- Middle reduction gear in a small toy gearbox, one in each of two feet; 400,000 a year.
- It turns freely on a fixed 2 mm steel shaft, at about 1,270 rpm.
- Driven by: a nylon pinion, module 0.5, 10 teeth, 20°, shift +0.3, centre distance 9.5.
- Drives: a nylon wheel, module 0.5, 28 teeth, shift -0.3, 2 wide, centre distance 9.5.
- Both steps reduce 2.8:1.
- Axial datum: the inner face of this gear's large wheel. The driven wheel lies from 0.3 to 2.3 below it. Housing bosses stand 2.7 below and 2.15 above.
- Torque with the motor jammed: 8.6 mN m.
- Greased, indoors.

Its two neighbours are nylon, so acetal gives each mesh two unlike plastics. Two equal steps of 2.8:1 ask for a 28-tooth wheel and a 10-tooth pinion in one moulding.

The pinion is shifted by +0.3, which thickens the roots of so few teeth. The wheel's -0.3 keeps the centre distance at the standard 9.5.

The wheel is 2 wide and the pinion 2.5 long, so the gear fills 4.5 of the 4.85 between the bosses and runs free. The pinion covers the driven wheel's full width and ends 0.2 beyond it. Between the two large wheels there is nominally 0.3. End play can close it, as this gear can sink 0.2 and the driven one can rise 0.15: the greased faces may then rub lightly, but spur teeth don't press them together.

The part in build123d (millimetres):

```python
"""Acetal gear."""

import math
from build123d import *

RUN = 0.15  # play of the bore on its shaft, on the diameter
MODULE = 0.5
PINION_Z = 10
GEAR_Z = 28
SHIFT = 0.3
BACKLASH = 0.1
GEAR_T = 2
PINION_T = 2.5
SHAFT_R = 1


def polar(radius, degrees, centre=(0, 0)):
    return centre[0] + radius * math.cos(math.radians(degrees)), centre[1] + radius * math.sin(math.radians(degrees))


def toothed(teeth, shift):
    """The face of a 20 degree involute gear, with a tooth on +x."""
    pitch, pressure = MODULE * teeth / 2, math.radians(20)
    base, root, tip = pitch * math.cos(pressure), pitch + MODULE * (shift - 1.25), pitch + MODULE * (shift + 1)
    involute = lambda a: math.tan(a) - a
    thick = (MODULE * (math.pi / 2 + 2 * shift * math.tan(pressure)) - BACKLASH / 2) / (2 * pitch)
    half = lambda r: math.degrees(thick + involute(pressure) - involute(math.acos(min(base / r, 1))))
    radii, edges = (root, (root + tip) / 2, tip), []
    for k in range(teeth):
        middle = 360 * k / teeth
        edges += [Edge.make_three_point_arc(*(polar(r, middle - half(r)) for r in radii)),
                  Edge.make_line(polar(tip, middle - half(tip)), polar(tip, middle + half(tip))),
                  Edge.make_three_point_arc(*(polar(r, middle + half(r)) for r in radii[::-1])),
                  Edge.make_line(polar(root, middle + half(root)), polar(root, middle + 360 / teeth - half(root)))]
    return Face(Wire(edges))


with BuildPart() as gear:
    extrude(toothed(GEAR_Z, -SHIFT), GEAR_T, (0, 0, 1))
    extrude(toothed(PINION_Z, SHIFT), PINION_T, (0, 0, -1))
    Hole(SHAFT_R + RUN / 2)

result = gear.part
```
